Please design the light spiral spring that takes up backlash in a dial gauge. It always turns the pointer's spindle down the scale.

The spindle turns from 90 degrees below zero to 180 above, and 33 further each way at its stops. Up the scale is clockwise, seen from the dial, which lies beyond the chamber's closed side. At assembly the spring ends up wound by 150 to 330 degrees at zero. Its torque must stay above 0.002 N mm at the scale's low end and below 0.04 N mm at the top.

It lies in a round chamber, 8.6 mm across and 1 mm deep. From the chamber's open side, the spindle's 1.6 mm collet has a supporting rim up to 0.3 mm. The outer end is cemented in a notch 1 mm wide, whose walls run straight outward to 6.5 mm from the axis. Its floor is at 0.6 mm, and its near wall lies 0.26 mm beside a radius, anticlockwise of it as seen from the dial. Dry air, -10 to 60 °C; 3,000 a year.

Rim and notch floor leave 0.3 mm of height, so the ribbon is 0.3 mm wide and 0.05 mm thick. Phosphor bronze coils well at this size and stays springy.

An eye of 270 degrees is cemented round the collet. From it run 14 half turns, each 0.2 mm larger in radius, about 103 mm of active ribbon. The rate is 110,000 x 3.1e-6 / 103 = 0.0033 N mm a radian. At the least winding, 60 degrees remain at the low end, which gives 0.0035 N mm. At the most, 510 degrees at the top give 0.030 N mm. Both are within limits.

The coils have a pitch of 0.4 mm and reach 3.64 mm from the axis, clear of the chamber's 4.3 mm wall. A small knee of 0.3 mm radius turns the end outward into a straight 2.5 mm leg, which lies along the notch's near wall and ends at 6.44 mm.

The model, in FreeCAD:

```python
"""Hairspring. Its axis is z, pointing into the chamber; z = 0 is the middle of the ribbon's width, 0.45 mm from the chamber's open side."""

import FreeCAD as App
import Part
from FreeCAD import Vector

BOND = 0.03
COLLET_D = 1.6
RIBBON_T, RIBBON_W, EYE_ARC, COIL_STEP, HALF_TURNS, KNEE_R = 0.05, 0.3, 270, 0.2, 14, 0.3  # hairspring, 0.0033 N mm a radian
OUTER_LEG = 2.5
EYE_R = (COLLET_D + BOND + RIBBON_T) / 2
COILS = [EYE_R + (k + 1) * COIL_STEP for k in range(HALF_TURNS)]
Z = Vector(0, 0, 1)


def ribbon_side(d):
    """One side of the ribbon, d outward from its centre line, from the eye to the outer end."""
    z = -RIBBON_W / 2
    edges = [Part.makeCircle(EYE_R + d, Vector(0, 0, z), Z, 360 - EYE_ARC, 360)]
    # the half turns centre by turns on -COIL_STEP and on the axis
    for k, r in enumerate(COILS):
        if k % 2 == 0:
            edges.append(Part.makeCircle(r + d, Vector(-COIL_STEP, 0, z), Z, 0, 180))
        else:
            edges.append(Part.makeCircle(r + d, Vector(0, 0, z), Z, 180, 360))
    # the knee bends the other way, out to the leg
    x = COILS[-1] + KNEE_R
    edges.append(Part.makeCircle(KNEE_R - d, Vector(x, 0, z), Z, 90, 180))
    edges.append(Part.makeLine(Vector(x, KNEE_R - d, z), Vector(x + OUTER_LEG, KNEE_R - d, z)))
    return edges


outer = ribbon_side(RIBBON_T / 2)
inner = ribbon_side(-RIBBON_T / 2)
eye_end = Part.makeLine(inner[0].Vertexes[0].Point, outer[0].Vertexes[0].Point)
leg_end = Part.makeLine(outer[-1].Vertexes[-1].Point, inner[-1].Vertexes[-1].Point)
profile = Part.Wire(outer + [leg_end] + inner[::-1] + [eye_end])
spring = Part.Face(profile).extrude(Vector(0, 0, RIBBON_W))

result = spring
Part.show(result)
```
